- A balance beam under an indoor cart. It joins a drive wheel to a caster and swings 4 degrees each way. 600 a year, for both sides of the cart.
- Datum: pivot axis. A 12 mm pin runs in two flanged bushes, 16 mm outside, flanges 2 mm, between bracket legs 32.8 mm apart.
- Ahead 160, up 6: fixed motor axle, 16 mm, gripped over 28 mm. A clamp plate above it has M6 threads at ±15 along and ±8 across.
- Brake on the outer face: two M4 screws, 36 mm ahead of and behind the axle.
- Behind 47, up 21: underside of the caster's plate, M6 threads at ±11 along and ±8 across.
- Ahead 220, up 11: rubber stop, 20 mm wide, met at 4 degrees.
- Ahead 95, inner face: cable clip, one M4.
- Loads: 275 N up at the axle, with 10 N m of wheel torque. The 275 N acts at the tyre's middle, 59.5 mm outboard of the beam's middle.

The beam needs an accurate axle seat and bush bore in one piece, so it is milled from 6061-T6 bar. Outline and cross bores come from one set-up at the side.

It is 28 mm wide, which leaves 0.8 mm of play between the bracket legs once the bush flanges are in. The main height is 24 mm. At the pivot, 275 N x 160 mm plus 10 N m makes 54 N m on a section cut by the 16 mm bore, about 29 N/mm². The tyre stands 59.5 mm outboard, so the 275 N also twists the beam between axle and pivot with 16 N m. That is about 5 N/mm² of shear in the full 28 x 24 mm section. Both are far below the 240 N/mm² at which 6061-T6 yields.

The axle seat is an open slot, so the clamp plate can press the axle down. Four 6.6 mm holes let its screws pull from below. The tail rises to 21 mm to carry the caster's plate. The nose is only 7 mm high, which leaves 16 mm under the rubber stop and sets the 4 degrees. The clip's thread is on both faces, so one part serves both sides. Inside corners are R6.5 for the cutter.

The model, in build123d:

```python
"""Rocker. About its pivot. The axle lies in the open seat, between the brake's two screws; the caster's plate sits on the tail."""

from build123d import *

SIDES = (-1, 1)  # left, right; also front, rear
CLEAR = {3: 3.4, 4: 4.5, 5: 5.5, 6: 6.6, 8: 9}  # clearance holes
PITCH = {3: 0.5, 4: 0.7, 5: 0.8, 6: 1, 8: 1.25}


def four(x, y, about=(0, 0)):
    """The corners of a rectangle: front left, front right, rear left, rear right."""
    return [(about[0] + i * x, about[1] + j * y) for i in SIDES for j in SIDES]


BASE_Z = 85
WHEEL_R = 70
SHANK_D = 16
BRAKE_FROM = 28
BRAKE_SCREWS = 72
PIVOT_X = 160
PIVOT_Z = 64
ROCKER_W, ROCKER_H, ROCKER_R = BRAKE_FROM, 24, 6.5
ROCKER_NOSE, NOSE_H, ROCKER_HEAD, ROCKER_TAIL = -232, 7, -204, (28, 66)  # from the pivot
BUSH_D = 16
CLAMP_SCREWS = four(15, 8)
TAIL_SCREWS = four(11, 8, (sum(ROCKER_TAIL) / 2, 0))
CLIP_X = 65
CLIP_THREAD = 10
DOWN = (Align.CENTER, Align.CENTER, Align.MAX)


def blind_thread(size, thread, drill):
    """Drills down -z at the current locations and taps the hole's mouth; here the drill goes right through."""
    Cylinder(size / 2, thread, align=DOWN, mode=Mode.SUBTRACT)
    Cylinder((size - PITCH[size]) / 2, drill, align=DOWN, mode=Mode.SUBTRACT)


axle, half, top = (-PIVOT_X, WHEEL_R - PIVOT_Z), ROCKER_H / 2, BASE_Z - PIVOT_Z
rise, end = ROCKER_TAIL
steps = [(ROCKER_HEAD, NOSE_H - half), (rise, half)]
with BuildPart() as rocker:
    with BuildSketch(Plane.XZ) as side:
        Polygon((ROCKER_NOSE, -half), (end, -half), (end, top), (rise, top), steps[1], (ROCKER_HEAD, half), steps[0], (ROCKER_NOSE, NOSE_H - half), align=None)
        fillet([side.vertices().sort_by_distance(step)[0] for step in steps], ROCKER_R)
        with Locations((axle[0], axle[1] + half)):
            SlotCenterToCenter(ROCKER_H, SHANK_D, rotation=90, mode=Mode.SUBTRACT)
        with Locations(axle), GridLocations(BRAKE_SCREWS, 0, 2, 1):
            Circle(CLEAR[4] / 2, mode=Mode.SUBTRACT)
        Circle(BUSH_D / 2, mode=Mode.SUBTRACT)
    extrude(amount=ROCKER_W / 2, both=True)
    with Locations(*[(axle[0] + x, y) for x, y in CLAMP_SCREWS], *TAIL_SCREWS):
        Hole(CLEAR[6] / 2)
    with Locations(*[Pos(CLIP_X - PIVOT_X, s * ROCKER_W / 2, 0) * Rot(-90 * s, 0, 0) for s in SIDES]):  # the cable clip goes on the inner side
        blind_thread(4, CLIP_THREAD, ROCKER_W)

result = rocker.part
```
